Design the left-hand bottom arm and front leg of a dumbbell rack as one removable piece, 20,000 a year. The datum is where its axis meets the upright's. The axis runs forward and falls at 20 degrees.

- The upright's front face is at 25 mm. The piece slides between cheeks 70.6 mm apart.
- M10 cross bolts at 50 and 150 mm carry 5 kN each. An M10 bolt enters from below at 50 mm and must not fight them. It draws the tube's lower wall up against a tongue that reaches into the tube from the upright. The tongue is 40 mm wide and 3 mm thick, ends at 65 mm, and has its underside 23 mm below the axis and a weld nut on top.
- A 25 mm plate post (25.14 coated) enters from the left at 370 mm. An M10 bolt from the right draws it against the far wall.
- Rail brackets 30 mm wide, 50.6 mm between ears, have M10 bolts at 485 and 590 mm, square to the axis and to the cross bolts.
- A level foot plate is centred 744 mm along the axis and 64 mm square below it. It pushes up with 785 N.

Allow 1.5 times the loads. Saws take straight stock only; a bend needs 100 mm of straight beyond it.

Cheeks and brackets leave room for a tube 70 mm wide and 50 mm high, here S235 with a 2 mm wall. At a cross bolt, 5 kN on two walls is 125 MPa of bearing, 188 MPa at 1.5 times.

The tube starts at 26.5 mm. That 1.5 mm gap keeps weld and coat scatter from holding the cross holes out of line. Those holes are 10.5 mm, since they place the leg. The one below is 12 mm, so its bolt gives way to them.

The post's hole is 25.5 mm in the left wall only, and just fits the 26 mm flat between the corners. The right wall has an 11 mm hole for the bolt, and the rail bolts pass through holes of the same size.

The tube runs straight to 620 mm, clear of the front bracket, then bends down 50 degrees at 150 mm radius. Only about 14 mm of straight remains above the foot. So the tube is bent with a longer tail for the clamp, and the milled mitre takes the tail off. Holes are drilled last, in a jig.

The model, in CadQuery:

```python
"""Left stabilizer, drawn with its axis level, though it falls at 20 degrees in the rack.

Forward is -Y, left as seen from the front of the rack is -X, and FLOOR_UP is square to the floor.
"""

from math import cos, radians, sin, tan
import cadquery as cq

LEAN = 20  # of the upright; the tiers slope as much
TUBE_W, TUBE_H, TUBE_R = 70, 50, 12
WALL = 2  # of frame, rails and posts
BEND_R = 150
LOW = 335
LOW_REACH = 620
KNEE = 50  # the stabilizer's bend toward the floor
BOLT_HOLE = 11
CROSS_BOLTS, CROSS_HOLE = (50, 150), 10.5  # ISO 273 fine: these bolts carry the front leg by bearing in their holes
MOUTH_GAP = 1.5  # a stabilizer stops short of the upright, so that coat and weld scatter can't keep its cross holes out of line
MOUTH_REACH = TUBE_H / 2 + MOUTH_GAP
LUG_BOLT, LUG_HOLE = 50, 12  # ISO 273 coarse: as the cross bolts seat, the tube slides on the tongue and the tongue springs
RAIL_PITCH, RAIL_INSET = 105, 30  # a pair is 120 wide, and fits between dumbbell heads that are 125 or more apart
POST_HOLE = 25.5
LOWER_POST = (370, 0)
FLOOR_UP = cq.Vector(0, sin(radians(LEAN)), cos(radians(LEAN)))
LEG_WAY = cq.Vector(0, -cos(radians(KNEE)), -sin(radians(KNEE)))
KNEE_TANGENT = BEND_R * tan(radians(KNEE / 2))
KNEE_AT = cq.Vector(0, -LOW_REACH - KNEE_TANGENT, 0)
LEG_L = (KNEE_AT + cq.Vector(0, 0, LOW)).dot(FLOOR_UP) / -LEG_WAY.dot(FLOOR_UP)
LEG_END = KNEE_AT + LEG_WAY * LEG_L


def rail_reaches(reach):
    return reach - RAIL_INSET - RAIL_PITCH, reach - RAIL_INSET


def bent_bar(inset):
    section = (
        cq.Sketch()
        .rect(TUBE_W - 2 * inset, TUBE_H - 2 * inset)
        .vertices()
        .fillet(TUBE_R - inset)
    )
    straight = (
        cq.Workplane("XZ", origin=(0, -MOUTH_REACH, 0))
        .placeSketch(section)
        .extrude(LOW_REACH - MOUTH_REACH)
    )
    bend = (
        cq.Workplane("XZ", origin=(0, -LOW_REACH, 0))
        .placeSketch(section)
        .revolve(KNEE, (0, -BEND_R, 0), (1, -BEND_R, 0))
    )
    leg = (
        cq.Workplane(cq.Plane(origin=KNEE_AT + LEG_WAY * KNEE_TANGENT, xDir=(1, 0, 0), normal=LEG_WAY))
        .placeSketch(section)
        .extrude(LEG_L - KNEE_TANGENT + TUBE_H)
    )
    return straight.union(bend).union(leg)


side = -1

below_floor = (
    cq.Workplane(cq.Plane(origin=LEG_END, xDir=(1, 0, 0), normal=FLOOR_UP))
    .rect(4 * TUBE_W, 4 * TUBE_W)
    .extrude(-2 * TUBE_H)
)
rail_holes = (
    cq.Workplane("XY")
    .pushPoints([(0, -reach) for reach in rail_reaches(LOW_REACH)])
    .circle(BOLT_HOLE / 2)
    .extrude(TUBE_H, both=True)
)
lug_hole = (
    cq.Workplane("XY", origin=(0, -LUG_BOLT, -TUBE_H / 2))
    .circle(LUG_HOLE / 2)
    .extrude(2 * WALL, both=True)
)
cross_holes = (
    cq.Workplane("YZ")
    .pushPoints([(-reach, 0) for reach in CROSS_BOLTS])
    .circle(CROSS_HOLE / 2)
    .extrude(TUBE_W, both=True)
)
post_bolt_hole = (
    cq.Workplane("YZ")
    .center(-LOWER_POST[0], 0)
    .circle(BOLT_HOLE / 2)
    .extrude(TUBE_W, both=True)
)
post_hole = (
    cq.Workplane("YZ")
    .center(-LOWER_POST[0], 0)
    .circle(POST_HOLE / 2)
    .extrude(side * TUBE_W)
)

result = (
    bent_bar(0)
    .cut(bent_bar(WALL))
    .cut(below_floor)
    .cut(rail_holes)
    .cut(lug_hole)
    .cut(cross_holes)
    .cut(post_bolt_hole)
    .cut(post_hole)
)
```
